- The fixed core of a flooded outrunner motor: it carries the stator outside and the shaft's bearings inside.
- Datum: z aft from the face that meets the pod's bulkhead.
- Pod: bore 60.6 across; four M4 screws on a 44 circle.
- Stator core: bore 24.05, from z 17.5 to 67.5, with a key 3 × 3 × 16 centred at z 35, in line with the leads. Its winding starts at z 11 and leaves 30.4 across free inside.
- Front bearing: 26 × 8, from z 3.6; takes thrust both ways.
- Two rear bearings: 21 × 5 each, ending at z 78; side load only, free to move 0.8 forward.
- Shaft: 12 across between the bearings.
- Three leads in a bush 13 across, 21.5 from the axis, midway between two screws.
- Loads: 324 N forward; 8.7 N·m of torque at peak.
- Sea water throughout. 200 a year.

Nearly everything here is round about one axis, so the base is turned from 6061-T6 bar. Aluminium also leads the stator's heat to the wet flange. Anodising protects it, except in the bearing seats: these stay bare to keep their fits, so the bearings go in with anti-corrosion paste.

The flange is 60 mm across and 8 mm thick, and ends 3 mm short of the winding. Behind it a 29.5 mm shoulder stops the stator at z 17.5. The tube is 24 mm outside and 16 mm inside, which leaves 2 mm round the shaft.

The front seat is 0.01 mm under the bearing's size. Reverse thrust goes into its floor, which touches only the outer ring. Forward thrust goes into a bore circlip, whose groove is 27.2 mm across. The rear seat is 0.01 mm over size and 10.8 mm deep, so the pair can float by 0.8 mm.

At peak torque the key carries 8.7 / 0.012 = 725 N. On 1.8 × 13 mm of straight keyway that is 31 MPa, even if the stator's glue takes nothing.

CAD program (OpenSCAD, mm):

```openscad
// Motor base. z runs aft as in the brief, but the face that meets the bulkhead is at z = -30 here.

$fn = 192;
eps = 0.01;

MOTOR_X = -30;
BASE_D = 60;
BASE_T = 8;
MOTOR_PCD = 44;  // four M4
SHOULDER_D = 29.5;
TUBE_D = 24;
TUBE_BORE = 16;
TUBE_END = 48;
LEAD_R = 21.5;  // the phase leads' way through the base
LEAD_WAY_D = 13;
STATOR_X = -12.5;
// DIN 6885 A 3 x 3 x 16
KEY_X = 5;
KEY_L = 16;
KEY_B = 3;
KEY_DEPTH = 1.8;
FRONT_BEARING = [26, 15.1, 8];  // 6000: outside, inner ring, width. It takes the thrust both ways: 324 N is a fifth of its static rating
REAR_BEARING = [21, 14.9, 5];  // 6801. Both float in the tube and take side load only
FRONT_X = MOTOR_X + 3.6;  // the front bearing's front face
REAR_FLOAT = 0.8;  // the room ahead of the rear ones
ABUTMENT_D = 22;  // the front seat's floor
FRONT_FLOOR = FRONT_X + FRONT_BEARING[2];
REAR_FLOOR = TUBE_END - 2 * REAR_BEARING[2] - REAR_FLOAT;
BORE_GROOVE_D = 27.2;
BORE_GROOVE_W = 1.3;
BEARING_PRESS = 0.01;
FLOAT_PLAY = 0.01;
LEAD_IN = 0.5;

front = (FRONT_BEARING[0] - BEARING_PRESS) / 2;
rear = (REAR_BEARING[0] + FLOAT_PLAY) / 2;
groove = BORE_GROOVE_D / 2;
flange = BASE_D / 2;
tube = TUBE_D / 2;
bore = TUBE_BORE / 2;
back = MOTOR_X + BASE_T;

module bolt_circle(diameter) {
    for (a = [45, 135, 225, 315])
        translate([diameter / 2 * cos(a), diameter / 2 * sin(a)])
            children();
}

// The half section (radius, z) of the piece that is round about z.
module section() {
    polygon([
        [front + LEAD_IN, MOTOR_X],
        [flange - LEAD_IN, MOTOR_X],
        [flange, MOTOR_X + LEAD_IN],
        [flange, back],
        [SHOULDER_D / 2, back],
        [SHOULDER_D / 2, STATOR_X],
        [tube, STATOR_X],
        [tube, TUBE_END - LEAD_IN],
        [tube - LEAD_IN, TUBE_END],
        [rear + LEAD_IN, TUBE_END],
        [rear, TUBE_END - LEAD_IN],
        [rear, REAR_FLOOR],
        [bore, REAR_FLOOR],
        [bore, FRONT_FLOOR + LEAD_IN],
        [ABUTMENT_D / 2, FRONT_FLOOR + LEAD_IN],
        [ABUTMENT_D / 2, FRONT_FLOOR],
        [front, FRONT_FLOOR],
        [front, FRONT_X],
        [groove, FRONT_X],
        [groove, FRONT_X - BORE_GROOVE_W],
        [front, FRONT_X - BORE_GROOVE_W],
        [front, MOTOR_X + LEAD_IN]
    ]);
}

module keyway() {
    translate([tube - KEY_DEPTH, 0, KEY_X])
        rotate([0, 90, 0])
            linear_extrude(KEY_B)
                hull()
                    for (s = [-1, 1])
                        translate([s * (KEY_L - KEY_B) / 2, 0])
                            circle(d = KEY_B);
}

difference() {
    rotate_extrude()
        section();

    translate([0, 0, MOTOR_X - eps])
        linear_extrude(BASE_T + 2 * eps) {
            bolt_circle(MOTOR_PCD)
                circle(d = 4);  // M4
            translate([LEAD_R, 0])
                circle(d = LEAD_WAY_D);
        }

    keyway();
}
```
